- The bending block of a robot's wrist. Datum: where the bend axis (left-right) and the tool axis (forward) cross.
- Left: a reducer's output, 50 mm across, its face at 34 mm; six tapped M4 holes on a 27 mm circle; 4 mm pin 21 mm ahead.
- Right: a trunnion on a face at 37 mm, with a 38 mm spigot 4 long and four M4 screws on a 48 mm circle.
- Front: a second reducer, 72 mm flange seated at 66 mm, 54 mm pilot reaching back to 49; six M4 screws on a 63 mm circle; 4 mm pin on the same circle, 22.3 mm right of the tool axis and as much below it.
- Inside: two mitre gears, 32 mm across, whose axes meet at the datum.
- Fork cheeks are 78 mm apart. It swings 130° each way.
- A 4 mm zeroing pin enters from the left, 58 mm ahead.
- To zero the tool axis, a 5 mm key enters a notch at the top of the front face's rim.
- Peak torque 43 N m. Keep it light.
- 300 a year.

Two gears only mesh well if their axes cross truly, so all three bores belong in one block. I mill it from solid 6061; it is small enough that a casting would save little at this number.

The body is 74 mm wide, 2 mm clear of each cheek, and round about the bend axis. The front narrows to the reducer's 72 mm.

From the right a 38 mm bore runs almost through. It is the gear room and also the trunnion's seat. It stops 8 mm before the left reducer's face, and that floor takes the six M4 screws. They are driven through the open bore before the trunnion goes on. At 5 kN each they hold 6 × 5,000 × 0.15 × 0.0135 = 61 N m by friction, above the 43 N m peak.

From the front, a 54 mm seat centres the second reducer, and a 36 mm bore leads to the gears. A blind 4 mm hole takes the zeroing pin.

CAD program (OpenSCAD, mm):

```openscad
// Wrist housing.

$fn = 96;
eps = 0.01;

PITCH = 0.7;  // M4
TAP_DRILL = 3.3;
CLEARANCE = 4.5;
POINT = 140;
LEAD_IN = 0.5;  // chamfer at every seat and spigot
PRESS = 0.02;  // seats of dowels and bearing rings are this much under size
DIAMOND_SEAT = [1.5, 1.2];

NOTCH_W = 5;
NOTCH_DEPTH = 3;

REDUCER5_OUTPUT = 50;
REDUCER6_PILOT = 54;
REDUCER6_FLANGE = 72;
FORK_Y = 58;
R5_Y = 34;
WRIST_HALF = 37;
ZERO5_R = 58;  // with the left cover off, a 4 mm pin goes through the cheek into the wrist
WRIST_SHOULDER = 42;
WRIST_NOSE = 66;
GEAR_ROOM = 38;
GEAR_END = 26;
NOSE_SEAT_END = 48;
TRUNNION_L = FORK_Y - WRIST_HALF;


function polar(r, angle) = [r * cos(angle), r * sin(angle)];

function ring(pcd, count, first = 0) =
    [for (k = [0 : count - 1]) polar(pcd / 2, first + 360 * k / count)];

// Places on a face, with z along its outward normal.
module left(level) translate([0, level, 0]) rotate([-90, 0, 0]) children();
module right(level) translate([0, level, 0]) rotate([90, 0, 0]) children();
module front(level) translate([level, 0, 0]) rotate([90, 0, 90]) children();

module at(places) {
    for (place = places) translate(place) children();
}

// A blind hole with its mouth at z = 0. core: depth of the drilled hole under a blind thread or a reamed length.
module hole(d, depth, drill, core) {
    rotate_extrude()
        polygon([
            [0, eps], [d / 2, eps], [d / 2, -depth],
            [drill / 2, -depth], [drill / 2, -core],
            [0, -core - drill / 2 * tan(90 - POINT / 2)]
        ]);
}

// The thread for a screw of that length, which has its head at the grip's other end.
module tapped(m, length, grip) {
    depth = ceil(length - grip + 1.5 * PITCH);
    hole(m, depth, TAP_DRILL, depth + 2 * PITCH);
}

// The tight hole of a diamond pin, with room for its relieved head.
module pin_hole(d, length) {
    hole(d - PRESS, length / 2 + 1, d - 0.2, length / 2 + 2.5);
    translate([0, 0, -DIAMOND_SEAT[1]])
        cylinder(d = d + DIAMOND_SEAT[0], h = DIAMOND_SEAT[1] + eps);
}

// A bore that centres something, with a lead-in at its mouth.
module seat(d, depth) {
    rotate_extrude()
        polygon([
            [0, eps], [d / 2 + LEAD_IN, eps], [d / 2 + LEAD_IN, 0],
            [d / 2, -LEAD_IN], [d / 2, -depth], [0, -depth]
        ]);
}

// Half of a zero mark: a slot in a machined face, from r out through the rim along x.
module notch(r, rim) {
    translate([r, 0, -NOTCH_DEPTH]) {
        cylinder(d = NOTCH_W, h = NOTCH_DEPTH + eps);
        translate([0, -NOTCH_W / 2, 0])
            cube([rim - r + 1, NOTCH_W, NOTCH_DEPTH + eps]);
    }
}

module wrist_outline(front) {
    circle(WRIST_HALF);
    translate([0, -WRIST_HALF]) square([front, 2 * WRIST_HALF]);
}

module wrist_body() {
    rotate([90, 0, 0])
        linear_extrude(2 * WRIST_HALF, center = true)
            wrist_outline(WRIST_SHOULDER);
    front(WRIST_SHOULDER - 1)
        cylinder(d = REDUCER6_FLANGE, h = WRIST_NOSE - WRIST_SHOULDER + 1);
}

module wrist_seats() {
    left(WRIST_HALF) seat(REDUCER5_OUTPUT, WRIST_HALF - R5_Y);
    right(-WRIST_HALF) seat(GEAR_ROOM, WRIST_HALF + GEAR_END);
    front(WRIST_NOSE) seat(REDUCER6_PILOT, WRIST_NOSE - NOSE_SEAT_END);
    front(0) cylinder(d = GEAR_ROOM - 2, h = NOSE_SEAT_END + 1);
}

module wrist_holes() {
    // screws into the output of reducer 5
    left(GEAR_END - eps)
        at(ring(27, 6)) cylinder(d = CLEARANCE, h = R5_Y - GEAR_END + 2 * eps);

    // trunnion
    right(-WRIST_HALF)
        at(ring(48, 4, 45)) tapped(4, 25, TRUNNION_L - 4.5);

    // case of reducer 6
    front(WRIST_NOSE)
        at(ring(63, 6, 15)) tapped(4, 16, 8);

    // diamond pins
    left(R5_Y) at([[21, 0]]) pin_hole(4, 10);
    front(WRIST_NOSE) at([polar(31.5, 225)]) pin_hole(4, 12);

    // zero pin
    left(WRIST_HALF) at([[ZERO5_R, 0]]) hole(4, 6, 3.8, 7.5);
}

difference() {
    wrist_body();
    wrist_seats();
    wrist_holes();
    front(WRIST_NOSE) rotate(90) notch(33, REDUCER6_FLANGE / 2);
}
```
